When a wheeled rack is pushed into its dock, a 14 mm steel bolt with a coned tip drops into this part and fixes how deep the rack stands, to within 0.2 mm. Sideways, rollers guide the rack, and the bolt must have at least 2 mm of freedom each way. The part lies on an aluminium rail 30 mm wide, over a 19 mm hole for the bolt, and has two M6 threads 56 mm apart along the rail. The bolt's lock sits on a steel plate 80 mm wide, which covers both threads when the rack is docked; its underside is 25.5 mm above the rail. Rack and dock are built to a millimetre or two, so its place must be adjustable in depth. Somebody may pull at a locked rack with 500 N. Each year 160 are needed, and each takes a blow from the cone at every docking.

Depth must be tight and the sides loose, so the bolt's opening is a slot: 14.3 mm in depth, which leaves 0.15 each way, and 20 mm along the rail, which leaves 3. The screw slots run across the rail and let the plate shift 2 mm each way. With the rack in its place only 15 mm is free over the screw heads, too little for a common hex key. So the fitter just nips the screws, docks the rack and shifts the plate until the bolt drops in, then lifts the bolt, rolls the rack out without moving the plate, and tightens them.

At either end of that setting a round 19 mm hole in the rail leaves the bolt only 1.3 mm sideways, 0.7 short of the need. The screws' own play in their slots lets the plate go 0.5 mm further, where even a 20 mm hole would leave only 1.4. So the rail's designer is asked to have the hole drilled 21 mm instead of 19, which leaves 2.3 there. The model below shows only the plate.

The cone strikes and drags on the same edge each time. Aluminium or mild steel would wear there and the fit would open, so the plate is 42CrMo4, laser-cut and then hardened to 45 HRC. A 500 N pull also bears on a line only 4.76 mm long, where the round bolt meets the slot's flat side. The contact pressure there is about 740 MPa, which would dent mild steel.

The outline, 28 x 76 mm, lies 1 mm inside the rail's edges at the middle setting, and leaves 6.8 mm beside the slot.

The model, in FreeCAD:

```python
"""Strike plate."""

import FreeCAD as App
import Part
from FreeCAD import Vector

GRID = 30
BOLT_D = 14
BOLT_PLAY = 0.3
SETTING = 2  # each way, in the slots of roller tracks, latch plates and strike plates
THICKNESS = 4.76


def slab(width, height, z0, z1, radius, at=(0, 0)):
    corner = Vector(at[0] - width / 2, at[1] - height / 2, z0)
    box = Part.makeBox(width, height, z1 - z0, corner)
    upright = [e for e in box.Edges if abs(e.Vertexes[0].Z - e.Vertexes[-1].Z) > 0.01]
    return box.makeFillet(radius, upright)


def setting_slots(thickness, points):
    """For M6 screws; they run along x."""
    return [slab(7 + 2 * SETTING, 7, 0, thickness, 3, at) for at in points]


STRIKE_SCREWS = [(0, -28), (0, 28)]

piece = slab(GRID - 2, 76, 0, THICKNESS, 3)
cuts = setting_slots(THICKNESS, STRIKE_SCREWS)
cuts.append(slab(BOLT_D + BOLT_PLAY, BOLT_D + 6, 0, THICKNESS, 5))

result = piece.cut(cuts)
Part.show(result)
```
